- Keeps spray out of the end of an electronics box on an outdoor machine. The box is a bent tray under a lid, and the lid has a flange at each end.
- The tray's end is an open channel: 3 mm sheet, 524 mm wide outside. Its underside is the datum, z = 0.
- The lid's underside is at z = 138, and the bend into its flange begins at z = 134.
- The flange stands 3.5 mm in front of the tray's edge, and carries the seal.
- The lid comes off from above for service, and the seal must survive that.
- Two per box, 400 a year.

What has to be sealed is a narrow edge on three sides: the floor and two walls. The lid itself closes the top. So the seal is a U, die cut in one piece from 5 mm foam sheet, without joints at the corners where water would collect.

The 3.5 mm space squeezes the foam by 1.5 mm, or 30 %. That takes up an uneven bend and still lets the lid go down by hand.

The limbs are 10 mm wide, although the tray's edge is only 3 mm. The rest gives glue area on the flange. If the lid sits 1 mm to one side, both limbs still cover their whole edges.

Outside, the U is 534 mm wide, 5 mm more than the tray on each side. The tray's walls bend outward at the top and meet the lid only 4 mm further out, so a U flush with the tray would leave a slit 1.3 mm high beside each tip. The lid's designer is asked for a flange 534 mm wide, in place of 524 mm, to back the limbs.

The limbs are cut to z = 140, with square ends, so the lid presses their tips down by 2 mm and into its bend. If they ended at z = 133, on flat metal throughout, openings 5 mm high and up to 3.5 mm wide would lead straight into the box above them. The price is that the glue holds them only up to z = 134, where the bend begins; the tips are pushed up against the lid as the seal is glued on. The U's lower corners have radii of 4 mm outside and 3 mm inside.

CAD program (CadQuery, mm):

```python
"""Box seal. Drawn free; it closes an end of the tray against the cover's flange.
Drawn lying flat: y is the height, with the tray's underside at y = 985, and z is the foam's thickness."""

import cadquery as cq

TOP_Z = 1120
BOX_Z = 988
BOX_HALF = 262
BOX_T = 3
BOX_SEAL_T = 5

low, top = BOX_Z - BOX_T, TOP_Z + BOX_T + 2  # the lid's underside presses the limbs' tips down by 2
half = BOX_HALF + 5  # past the outward bends at the top of the tray's walls

opening = (
    cq.Workplane("XY", origin=(0, low + 10, 0))
    .box(2 * (half - 10), top - low, BOX_SEAL_T, centered=(True, False, False))
    .edges("|Z and <Y")
    .fillet(3)
)

result = (
    cq.Workplane("XY", origin=(0, low, 0))
    .box(2 * half, top - low, BOX_SEAL_T, centered=(True, False, False))
    .edges("|Z and <Y")
    .fillet(4)
    .cut(opening)
)
```
